- Closes the water filler of a window robot, opens with a wet thumb and cannot be lost.
- Datum: filler axis; Z = 0 where it meets the neck's rim plane, which tilts 6°.
- Neck: bore 20.4 mm, outside 23.3 mm.
- Anchor: a round hole of 3 mm in the robot's shell, 17 mm from the axis on the rim's high side. The shell there is 1.8 mm thick, its underside at Z -3. Below the hole lies the tank's lid, its top at Z -15.9; the closed cap must stay clear of it. The cap must be fitted from outside, and pulled from inside.
- The robot works upright, so water stands against the cap. A pump draws up to 60 ml/min, and air must replace it.
- Yearly need: 50,000.

A soft plug seals the bore without threads, and silicone stays flexible through years of bending. Press moulding forms plug, tab and tether in one piece.

The plug is 21.2 mm across, 0.8 mm over the bore, and 5 mm deep. It is hollow with a 2 mm wall, so it gives way under the thumb. A disc of 29 mm, tilted 6°, lies on the rim. The tab reaches 8.5 mm past the disc, with a raised border for grip.

The tether is 2.8 mm thick and slides in the 3 mm hole. Its 4 mm head sits 6.5 mm below the shell, so the plug comes fully out before the head stops it. A 2 mm tail below the head goes through first and pulls the head in.

A single 0.4 mm hole lets in air. At 60 ml/min the air moves at 8 m/s, which costs little suction. Its hold against standing water is to be tested.

The model, in FreeCAD:

```python
"""Filler cap. Z runs along the filler's axis; the brief's Z = 0 lies at CAP_Z, 80.2, and the rim's high side is toward -X."""

import math

import FreeCAD as App
import Part
from FreeCAD import Vector

WALL = 1.8
BODY_R = 68.5
CROWN_Z, CROWN_R_ALONG, CROWN_R_ACROSS = 82.5, 450, 210
SCOOP_DEPTH, SCOOP_LENGTH = 10, 136
CREASE_Y, CREASE_WIDTH, CREASE_STEP, CREASE_LENGTH = 31.5, 2.8, 2.5, 102
FILLER = (63.5, 27.5)
FILLER_BORE = 20.4
FILLER_ANGLE = 30
CAP_D, CAP_T, CAP_Z, CAP_TILT, CAP_TAB, CAP_TAIL, CAP_PLUG = 29, 2.4, 80.2, 6, (23, 15), (19, 7), 5
TETHER_R, TETHER_D, CAP_RIM = 17, 3, (1.6, 0.4)
CAP_SQUEEZE, CAP_VENT, TETHER_SLACK = 0.8, 0.4, 6.5
TETHER_HEAD, PULL_TAIL = (4, 2.5), (2, 3.5)  # diameter and length


def tilted(z, angle):
    """A plane through the axis at z that falls toward +X by the angle."""
    return App.Placement(Vector(0, 0, z), App.Rotation(Vector(0, 1, 0), angle))


def rod(at, z0, z1, d):
    return Part.makeCylinder(d / 2, abs(z1 - z0), Vector(*at, min(z0, z1)))


def rounded_plate(x, size, radius, z, height):
    """A plate centred on (x, 0), with its upright edges rounded."""
    length, width = size
    plate = Part.makeBox(length, width, height, Vector(x - length / 2, -width / 2, z))
    upright = [e for e in plate.Edges if abs(e.CenterOfMass.z - (z + height / 2)) < 1e-6]
    return plate.makeFillet(radius, upright)


def dome_z(x, y):
    """Height of the shell's top: a crown, less a scooped shoulder outside each crease."""
    fade = lambda length: max(1 - (x / length) ** 2, 0) ** 2
    out = max(abs(y) - CREASE_Y, 0)
    step = CREASE_STEP * fade(CREASE_LENGTH)
    shoulder = (SCOOP_DEPTH * fade(SCOOP_LENGTH) - step) * (out / (BODY_R - CREASE_WIDTH - CREASE_Y)) ** 1.7
    return CROWN_Z - x * x / (2 * CROWN_R_ALONG) - y * y / (2 * CROWN_R_ACROSS) - step * min(out / CREASE_WIDTH, 1) - shoulder


FILLER_PLACE = App.Placement(Vector(*FILLER, 0), App.Rotation(Vector(0, 0, 1), FILLER_ANGLE))
TETHER = tuple(FILLER_PLACE.multVec(Vector(-TETHER_R, 0, 0)))[:2]
CAP_PLANE = tilted(CAP_Z, CAP_TILT)

barb_z, (rim_width, rim_height) = dome_z(*TETHER) - WALL - TETHER_SLACK, CAP_RIM
(head_d, head_length), (tail_d, tail_length) = TETHER_HEAD, PULL_TAIL

# plug and tether, trimmed just inside the tilted lid
plug = rod((0, 0), CAP_Z - CAP_PLUG, CAP_Z + 2, FILLER_BORE + CAP_SQUEEZE)
plug = plug.makeChamfer(0.8, [e for e in plug.Edges if abs(e.CenterOfMass.z - (CAP_Z - CAP_PLUG)) < 1e-6])
plug = plug.cut(rod((0, 0), CAP_Z - CAP_PLUG, CAP_Z + 2, FILLER_BORE - 3.2))
tether = rod((-TETHER_R, 0), barb_z, CAP_Z + 3, TETHER_D - 0.2)
above = Part.makeBox(60, 60, 20, Vector(-30, -30, 0.5)).transformed(CAP_PLANE.toMatrix())
plug = plug.cut(above)
tether = tether.cut(above)

# lid, drawn flat and then tilted
base_t = CAP_T - 0.8
disc = Part.makeCylinder(CAP_D / 2, base_t)
tab = rounded_plate(CAP_TAB[0] / 2, CAP_TAB, 4.5, 0, base_t)
tail = rounded_plate(-CAP_TAIL[0] / 2, CAP_TAIL, 2, 0, base_t)
# a rim round the tab, for the thumb
rim = rounded_plate(CAP_TAB[0] / 2, CAP_TAB, 4.5, base_t, rim_height).cut(
    rounded_plate(CAP_TAB[0] / 2, [side - 2 * rim_width for side in CAP_TAB], 4.5 - rim_width, base_t, rim_height)
)
crown_r = CAP_D / 2 - 0.3
crown = Part.makeCone(crown_r, crown_r - 0.8 * math.tan(math.radians(40)), 0.8, Vector(0, 0, base_t))
lid = disc.multiFuse([tab, tail]).removeSplitter()
lid = lid.multiFuse([rim, crown]).removeSplitter()
lid = lid.cut(Part.makeCone(0.6, 1.5, 1.2, Vector(0, 0, CAP_T - 1.2)))
lid = lid.transformed(CAP_PLANE.toMatrix())

# the tether slides up until the plug is out, and then hangs by this head
head = Part.makeCone(tail_d / 2, head_d / 2, head_length, Vector(-TETHER_R, 0, barb_z - head_length))
# the head is pulled through the shell by this tail
pull_tail = rod((-TETHER_R, 0), barb_z - head_length - tail_length, barb_z - head_length, tail_d)

cap = lid.multiFuse([plug, tether, head, pull_tail]).removeSplitter()
cap = cap.cut(rod((0, 0), CAP_Z - 1, CAP_Z + CAP_T, CAP_VENT))

result = cap
Part.show(result)
```
